An operator's keypad has six keys and a display under one unbroken film. This flat panel backs the film, carries the electronics and closes an opening in a plastic housing.

Datum: panel centre, y upward.
- Housing: opening 128 × 128; four M4 studs pressed into the panel at x = ±70, y = ±62. The flat around it is 160 × 152.
- Display pane: 105 × 30, centred at y = 38, flush with the panel's front.
- Keys: x = 0 and ±21, y = 1.5 and -15.5. The film's embossed pads are 12 mm square and must give freely.
- Press-in M3 standoffs, for 4.2 mm holes: display at x = ±57.5, y = 19.5 and 56.5; board at x = ±42, y = 6 and -54.
- The front must stay flush for the film.
- Key force: 5 N.
- 600 a year.

The film shows every bump, so all the fasteners are pressed in from the front and finish flush. They need a sheet softer than themselves, which is why I choose 5052 aluminium, 1.5 mm thick, rather than stainless.

The panel is 154 × 148 with 8 mm corners. It overlaps the housing's opening by 13 mm at the sides and 10 above and below, which leaves material around the studs, and it stays within the flat.

Each key has a 14 mm square hole, 1 mm larger all round than the embossed pad, so the film can flex at its edge. That leaves bars of 7 mm between columns and 3 mm between rows. The pane's window has 0.2 mm of play on each side.

It is a flat blank: one laser program cuts the outline, the windows and all twelve fastener holes, so the keys line up with the board.

The part in CadQuery (millimetres):

```python
"""Key panel."""

import cadquery as cq

KEYPAD = (154, 148)
KEYPAD_R = 8
KEYPAD_T = 1.5
KEYS = [(x, y) for y in (1.5, -15.5) for x in (-21, 0, 21)]
KEY_HOLE = 14
PANE = (105, 30)
LCD_Y = 38
BOARD_Y = -24
LCD_HOLES = [(x, LCD_Y + y) for x in (-57.5, 57.5) for y in (-18.5, 18.5)]
BOARD_HOLES = [(x, y) for x in (-42, 42) for y in (-30, 30)]
KEYPAD_STUDS = [(x, y) for x in (-70, 70) for y in (-62, 62)]

STANDOFFS = LCD_HOLES + [(x, y + BOARD_Y) for x, y in BOARD_HOLES]

windows = (
    cq.Workplane("XY")
    .pushPoints([(0, LCD_Y)])
    .rect(PANE[0] + 0.4, PANE[1] + 0.4)
    .pushPoints(KEYS)
    .rect(KEY_HOLE, KEY_HOLE)
    .extrude(KEYPAD_T)
    .edges("|Z")
    .fillet(2)
)

panel = (
    cq.Workplane("XY")
    .rect(*KEYPAD)
    .extrude(KEYPAD_T)
    .edges("|Z")
    .fillet(KEYPAD_R)
    .cut(windows)
    .faces(">Z")
    .workplane(origin=(0, 0, 0))
    .pushPoints(STANDOFFS)
    .hole(4.2)
    .faces(">Z")
    .workplane(origin=(0, 0, 0))
    .pushPoints(KEYPAD_STUDS)
    .hole(4)
)

result = panel
```
